The rotor of a drone motor hangs on this shaft. Heights are from the underside of the lower bearing.

Two 6902 bearings, 15 mm bore, sit at 0 to 7 and 33 to 40. A wave washer between 40 and 42 preloads them with up to 70 N, so the shaft must slide in their inner rings. The rotor cap has a 15.00 mm bore from 42 to 61 and must never work loose on the shaft. On the cap lies a 3 mm plate with a 20.2 mm hole. Below the lower bearing there is a pocket 24 mm across and 5.3 mm deep.

The cap pulls upward with 270 N at full thrust, and the lower bearing's inner ring has to take it. Drive torque goes straight from magnets to cap, not through the shaft. Damp, dusty air. Make 80,000 a year.

Two fits on one nominal diameter decide this part. The bearings need to slide and the cap must not, so I turn it from 303 stainless bar and grind both lengths: 14.99 mm at the bearings, 15.025 mm in the cap.

The press fit only keeps the cap true. Thrust goes through a head, 20 mm across and 2.5 mm thick, that lies on top of the cap inside the plate's hole. The cap lifts the head, and the shaft lifts a circlip under the lower bearing.

No grinding wheel leaves a sharp corner: on a seat ground right up to the head, the wheel's radius, some 0.2 mm, would hold the head up to that much off the edge of the cap's bore. So a relief is turned right under the head, 1 mm wide and 14.5 mm across, and the wheel runs out into it.

The circlip's groove is 14.3 mm across and 1.1 mm wide, with its upper edge level with the bearing's underside. Thrust and preload together are 340 N. On the groove's 16 mm² shoulder that is 21 MPa.

The shaft ends 3.5 mm below the bearing, inside the pocket, with a taper that leads it through the bearings.

CAD program (build123d, mm):

```python
"""Motor shaft. Its head takes the rotor's thrust; its circlip passes it to the lower bearing.
The underside of the lower bearing is at z = 35 here, so heights are 35 mm more than in the brief."""

import math
from build123d import *

BEARING_W = 7
BEARING_Z = (35, 68)
PRELOAD_GAP = 2
SHAFT_GROOVE = (BEARING_Z[0], 1.1, 14.3)  # top, width, diameter: DIN 471
SHAFT_JOURNAL = 14.99
SHAFT_SEAT = 15.025
CAP_Z = 96
SEAT_RELIEF = (1, 14.5)  # width, diameter: the grinding wheel runs out here, so that the head lies flat on the cap
CUT = Mode.SUBTRACT
ACROSS = Plane((0, 0, 0), (1, 0, 0), (0, -1, 0))  # sketches in x and z; heights run toward -y


def rect(x0, x1, y0, y1):
    (x0, x1), (y0, y1) = sorted((x0, x1)), sorted((y0, y1))
    return [(x0, y0), (x1, y0), (x1, y1), (x0, y1)]


def outline(points, radius=0, inset=0):
    """A polygon with rounded corners (a third number is that corner's own radius), drawn inset inside its points."""
    corners = [Vector(p[0], p[1]) for p in points]
    sense = math.copysign(1, sum(a.cross(b).Z for a, b in zip(corners, corners[1:] + corners[:1])))
    arcs = []
    for k, corner in enumerate(corners):
        before, after = (corner - corners[k - 1]).normalized(), (corners[(k + 1) % len(corners)] - corner).normalized()
        turn = sense * math.atan2(before.cross(after).Z, before.dot(after))
        inward = Vector(0, 0, sense).cross(before + after).normalized()
        corner += inward * inset / math.cos(turn / 2)
        r = points[k][2] if len(points[k]) > 2 else radius
        r = max(r - inset * math.copysign(1, turn), 0.3) if r else 0
        run, rise = r * abs(math.tan(turn / 2)), math.copysign(r / math.cos(turn / 2) - r, turn)
        arcs.append((corner - before * run, corner + inward * rise, corner + after * run))
    edges = []
    for arc, following in zip(arcs, arcs[1:] + arcs[:1]):
        if (arc[0] - arc[2]).length > 1e-6:
            edges.append(Edge.make_three_point_arc(*arc))
        edges.append(Edge.make_line(arc[2], following[0]))
    return Face(Wire(edges))


def turned(profile, place=Location(), mode=Mode.ADD):
    """A profile of (radius, height) revolved about the z of place."""
    add(place * Solid.revolve(ACROSS * outline(profile), 360, Axis.Z), mode=mode)


def ring(bore, d, z0, z1, place=Location(), mode=Mode.ADD):
    turned(rect(bore / 2, d / 2, z0, z1), place, mode)


CAP_HUB_Z = BEARING_Z[1] + BEARING_W + PRELOAD_GAP


def motor_shaft_profile(stock=0):
    z, journal, seat = BEARING_Z[0] - 3.5, SHAFT_JOURNAL / 2 + stock, SHAFT_SEAT / 2 + stock
    return [(0, CAP_Z + 2.5), (9.5, CAP_Z + 2.5), (10, CAP_Z + 2), (10, CAP_Z), (seat, CAP_Z), (seat, CAP_HUB_Z + 2.5), (journal, CAP_HUB_Z + 2), (journal, z + 0.6 + stock), (6.9, z), (0, z)]


top, width, d = SHAFT_GROOVE
with BuildPart() as shaft:
    turned(motor_shaft_profile())
    ring(d, 16, top - width, top, mode=CUT)
    ring(SEAT_RELIEF[1], 16, CAP_Z - SEAT_RELIEF[0], CAP_Z, mode=CUT)

result = shaft.part
```
